A robot's battery drawer is held shut by a quarter-turn latch, and this is the fixed part that its tongue hooks behind. It must also draw the drawer in by the last few millimetres, against rubber buffers. It mounts on a 3 mm tray that has two M4 threads, 40 mm apart and 12 mm ahead of its rear edge. The latch's axis lies 37 mm below the tray's top. The tongue is 20 mm wide, reaches 30 mm from the axis and swings from sideways to upright; its bearing face then stands 4 mm behind the tray's edge. Someone may tug the locked drawer with 300 N. The position must be adjustable, since buffers and sheet work vary. Indoors, 100 a year.

An angle does it: one leg lies on the tray, the other hangs down behind the tray's edge for the tongue to press on. I laser-cut it from 3 mm S235 and zinc-plate it, because a steel tongue would soon score aluminium.

The hanging leg's lower end is bent back by 3 mm over a height of 11 mm. The rising tongue meets this ramp and pulls the drawer in as it climbs. The leg ends 24 mm below the tray's top, just above the tongue's upper side when it lies sideways, so the open drawer passes.

The tug acts at most 14.5 mm below the upper leg's middle. If only the tongue's 20 mm of width carried it, that would be 300 × 14.5 / 30 = 145 MPa, against a yield of 235; the leg is 60 mm wide. The buffers' push adds to the tug: 20 mm of width would yield at 300 × 235 / 145 = 486 N, which leaves 186 N for it.

Two slots give 4 mm of adjustment fore and aft, so the keeper is set once the pack sits firmly on its buffers. With a square tray edge, only 1 mm of the 2 mm forward would be free: beyond it the bend's 3 mm inside radius would ride up on the edge, by 0.17 mm at the end. So I ask the tray's designer for a 1 mm chamfer on the upper rear edge, along the middle 64 mm, which is 2 mm more than the keeper at each side. The radius then just meets the chamfer's upper end at full travel, and all 2 mm are free. The screws' friction then holds the tug and the buffers' push, which is to be tested.

The part in CadQuery (millimetres):

```python
"""Latch keeper. The tongue climbs its ramp and draws the drawer home; it is set in its slots until the pack is held on its buffers.
x points forward and z up from the robot's floor: the tray's top lies at z = 236, its rear edge at x = -262, and the latch's axis at y = 0, z = 199."""

import math

import cadquery as cq

SHEET = 3
FRAME_TOP = 233
KEEPER_X, KEEPER_END, KEEPER_W, KEEPER_LOW, KEEPER_BOLTS = -266, -240, 60, 212, [(-250, s * 20) for s in (-1, 1)]
TRAY_TOP = FRAME_TOP + SHEET
KEEPER_SET, KEEPER_RAMP = 4, (3, 11)
CLEAR = {3: 3.4, 4: 4.5, 5: 5.5, 6: 6.6, 8: 9}

x, (draw, rise) = KEEPER_X - SHEET / 2, KEEPER_RAMP
lean = math.atan2(draw, rise)
dx, dz = SHEET / 2 * math.cos(lean), SHEET / 2 * math.sin(lean)
mitre = SHEET / 2 * math.tan(lean / 2)

# The corners of the bent sheet, on its rear and front faces
rear_ramp = (KEEPER_X - SHEET, KEEPER_LOW + rise + mitre)
rear_top = (KEEPER_X - SHEET, TRAY_TOP + SHEET)
front_top = (KEEPER_X, TRAY_TOP)
front_ramp = (KEEPER_X, KEEPER_LOW + rise - mitre)


def bends(*corners):
    """Selects the edges across the sheet at two corners of its section."""
    a, b = [cq.selectors.NearestToPointSelector((px, 0, pz)) for px, pz in corners]
    return a + b


keeper = (
    cq.Workplane("XZ")
    .polyline([
        (x - draw - dx, KEEPER_LOW + dz),
        rear_ramp,
        rear_top,
        (KEEPER_END, TRAY_TOP + SHEET),
        (KEEPER_END, TRAY_TOP),
        front_top,
        front_ramp,
        (x - draw + dx, KEEPER_LOW - dz),
    ])
    .close()
    .extrude(KEEPER_W / 2, both=True)
    .edges(bends(rear_ramp, front_top))
    .fillet(SHEET)
    .edges(bends(front_ramp, rear_top))
    .fillet(2 * SHEET)
)

slots = (
    cq.Workplane("XY", origin=(0, 0, TRAY_TOP))
    .pushPoints(KEEPER_BOLTS)
    .slot2D(KEEPER_SET + CLEAR[4], CLEAR[4])
    .extrude(SHEET)
)

result = keeper.cut(slots)
```
